Four swivel pins that push a tube round a former are carried by this member, one pair on each face, and it is turned over to change pairs. From its centre, the pins stand at ±98 mm on one face and ±62 mm on the other, with tails 10 mm in diameter; each loaded pin takes 1.63 kN at 45° to the member's length, 18 mm off the face. An M8 wing screw enters at the centre, a 44 mm wide shoulder with 5.5 mm of height pushes on the rear edge, and in another set-up the member lies in a seat 26.4 mm wide behind a 5 mm lip. The yearly need is 20,000, for outdoor work.

A flat bar does this job. C45 strip is pierced and blanked, the rivet holes are drilled and reamed to size, and the piece is toughened and zinc plated.

- **Section:** 26 × 6 mm. The width fits the 26.4 mm seat, and the thickness fills the shoulder.
- **Stress:** the pins' sideways forces, 1150 N at 21 mm from mid-thickness, bend it flatwise with 24 N·m. Beside an inner pin hole 16 × 6 mm is left, which gives about 250 MPa; the thrust adds about 65 at the edge. Beside the tapped centre, where the thrust has its longest arm, the two come to about 360 MPa.
- **Length:** 222 mm with round ends, which leaves 8 mm of metal outside the outer holes.
- **Pin holes:** 10 mm, countersunk to 12 mm on the face opposite each pin, so that a riveted tail ends flush and either face can be clamped flat.
- **Centre:** tapped M8 right through, so the wing screw can enter from either face.

CAD program (CadQuery, mm):

```python
"""Crossbar."""

import cadquery as cq

M8 = 8
CROSS_T = 6
CROSS_W = 26
CROSS_L = 222
CLOSE_SPAN = 124
WIDE_SPAN = 196
TAIL_D, RIVET_D = 10, 12

bar = (
    cq.Workplane("XY")
    .slot2D(CROSS_L, CROSS_W)
    .circle(M8 / 2)
    .extrude(CROSS_T)
)
for span, face in ((WIDE_SPAN, ">Z"), (CLOSE_SPAN, "<Z")):
    bar = (
        bar.faces(face)
        .workplane(origin=(0, 0, 0))
        .rarray(span, 1, 2, 1)
        .cskHole(TAIL_D, RIVET_D, 90)
    )

result = bar
```
